This gear winds up the throwing arm of a clay thrower. It turns the arm through a one-way bearing, so that the arm can run ahead when it fires.

Datum: the bearing's lower face, on the arm's axis.
- The bearing is 52 mm outside and 15 mm high. A 6 mm wide key in its outer ring needs a way 2.1 mm deep.
- The bearing must not work upward out of the gear.
- The pinion has 18 teeth of module 1.5, and its teeth span 0 to 14 mm. Its axis is 81 mm away.
- The arm's hub has a flat face at 18 mm. A 35 mm neck reaches down from it to the bearing.
- Torque up to 85 N m at 7 rpm, in one direction when winding.
- The gear is exposed to dust and clay chips, and greased by hand.
- 1,000 a year.

An 81 mm centre distance with 18 teeth of module 1.5 leaves 90 teeth for the gear, a 5 to 1 reduction. At its 67.5 mm pitch radius, 85 N m is a tooth load of 1,260 N. A 12 mm face brings the bending stress to about 1,260/(12 × 1.5 × 0.44) = 159 MPa, which C45 takes without hardening. The pinion's teeth are 2 mm longer, so the gear's full width stays in mesh even if it sits a little high.

The bearing is taller than the teeth, so a 62 mm hub carries the bore on to 17 mm, 1 mm short of the arm's hub. The last 2 mm narrows to 48 mm. That lip keeps the bearing down and still clears the neck.

The bore is turned first, and the keyway is broached right through the lip. The teeth are then hobbed from the bore, so that they run true to the bearing.

The model, in CadQuery:

```python
"""Main gear."""

from math import acos, cos, degrees, pi, radians, sin, tan
import cadquery as cq

CLUTCH = (25, 52, 15)  # CSK25PP one-way bearing, keyed in both rings
OUTER_KEY = (6, 4)
CLUTCH_KEYWAY = 2.1
SLIP = 0.02
LEAD = 0.5
MODULE, BACKLASH = 1.5, 0.12
MAIN_TEETH = 90
MAIN_GEAR_T = 17
MAIN_FACE = 12
MAIN_LIP = 48
ARM_HUB_D = 62


def polar(r, angle):
    return r * cos(radians(angle)), r * sin(radians(angle))


def tooth_flank(teeth, module, r):
    """Half the angle that an involute tooth takes at radius r."""
    involute = lambda a: tan(a) - a
    base = module * teeth / 2 * cos(radians(20))
    return degrees((pi / 2 - BACKLASH / module) / teeth + involute(radians(20)) - involute(acos(min(base / r, 1))))


def gear_outline(teeth):
    root, tip = MODULE * (teeth / 2 - 1.25), MODULE * (teeth / 2 + 1)
    middle = (root + tip) / 2
    low, mid, high = (tooth_flank(teeth, MODULE, r) for r in (root, middle, tip))
    outline = cq.Workplane("XY").moveTo(*polar(root, -low))
    for k in range(teeth):
        a = 360 * k / teeth
        outline = (
            outline
            .threePointArc(polar(middle, a - mid), polar(tip, a - high))
            .threePointArc(polar(tip, a), polar(tip, a + high))
            .threePointArc(polar(middle, a + mid), polar(root, a + low))
            .threePointArc(polar(root, a + 180 / teeth), polar(root, a + 360 / teeth - low))
        )
    return outline.close()


hub = (
    cq.Workplane("XY")
    .circle(ARM_HUB_D / 2)
    .extrude(MAIN_GEAR_T)
    .faces(">Z").edges().chamfer(LEAD)
)

# Clutch seat and lip, with their lead-in chamfers
seat_r, lip_r = (CLUTCH[1] - SLIP) / 2, MAIN_LIP / 2
bore = (
    cq.Workplane("XZ")
    .polyline([
        (0, 0),
        (seat_r + LEAD, 0),
        (seat_r, LEAD),
        (seat_r, CLUTCH[2]),
        (lip_r + LEAD, CLUTCH[2]),
        (lip_r, CLUTCH[2] + LEAD),
        (lip_r, MAIN_GEAR_T - LEAD),
        (lip_r + LEAD, MAIN_GEAR_T),
        (0, MAIN_GEAR_T),
    ])
    .close()
    .revolve(360, (0, 0, 0), (0, 1, 0))
)

keyway = cq.Workplane("XY").box(
    OUTER_KEY[0], CLUTCH[1] / 2 + CLUTCH_KEYWAY, MAIN_GEAR_T, centered=(True, False, False)
)

result = gear_outline(MAIN_TEETH).extrude(MAIN_FACE).union(hub).cut(bore).cut(keyway)
```
